Design the holder for a small tracking camera at the front of a mobile robot.

The camera is 108 wide, 25 high and 13 deep and weighs 60 g. Its back is flat, with two M3 threads 50 apart on its middle line, 4 deep. It looks straight ahead, and its USB lead leaves at one end.

It goes on the front face of a slotted aluminium bar, 30 high and 320 long, which lies across the robot. The slot runs along the middle of that face and takes M6 nuts anywhere along it. The camera sits at the bar's mid-length, centred on the slot. Parts lie directly above and below the bar, so stay within its height.

All sizes are in mm. The camera must be on its holder before the holder goes on the robot. Nothing may stand in front of the lenses. Indoor use, 40 a year.

A 60 g camera puts almost no load on its holder, so PA12 printed from nylon powder will do, and at 40 a year it needs no mould.

The bracket is a flat strip, 152 × 26 mm and 4 mm thick, with a raised pad of 72 × 24 mm that brings the middle to 7 mm. The M3 screws enter from behind. Their heads sink 4 mm deep, so the back lies flat on the bar, and 3 mm of nylon stays under them. An M3 × 6 then reaches 3 mm into the camera's 4 mm thread.

The M6 holes stand 66 mm either side of the middle. With 18 mm washers, which spread the pull over the nylon, 3 mm stays free to the camera's ends. The screw heads end about 12 mm from the bar, well behind the camera's front at 20 mm.

The part in CadQuery (millimetres):

```python
"""Tracker bracket."""

import cadquery as cq

FLANGE_T = 4
TRACKER_PITCH, TRACKER_SCREW_Y = 50, 66  # tracking camera: two M3, 50 apart
COVER_FLOOR = 3
CLEAR = {3: 3.4, 4: 4.5, 5: 5.5, 6: 6.6, 8: 9, 10: 11}
COUNTERBORE = {3: 6.5, 4: 8, 5: 10, 6: 11, 8: 15}

TRACKER_HOLES = [(s * TRACKER_PITCH / 2, 0) for s in (1, -1)]

pad = (
    cq.Workplane("YZ")
    .workplane(offset=FLANGE_T)
    .rect(72, 24)
    .extrude(7 - FLANGE_T)
    .edges("|X")
    .fillet(4)
)

bracket = (
    cq.Workplane("YZ")
    .rect(2 * (TRACKER_SCREW_Y + 10), 26)
    .extrude(FLANGE_T)
    .edges("|X")
    .fillet(4)
    .union(pad)
    .faces("<X")
    .workplane(origin=(0, 0, 0))
    .pushPoints([(s * TRACKER_SCREW_Y, 0) for s in (1, -1)])
    .hole(CLEAR[6])
    .faces("<X")
    .workplane(origin=(0, 0, 0))
    .pushPoints(TRACKER_HOLES)
    .cboreHole(CLEAR[3], COUNTERBORE[3], 7 - COVER_FLOOR)
)

result = bracket
```
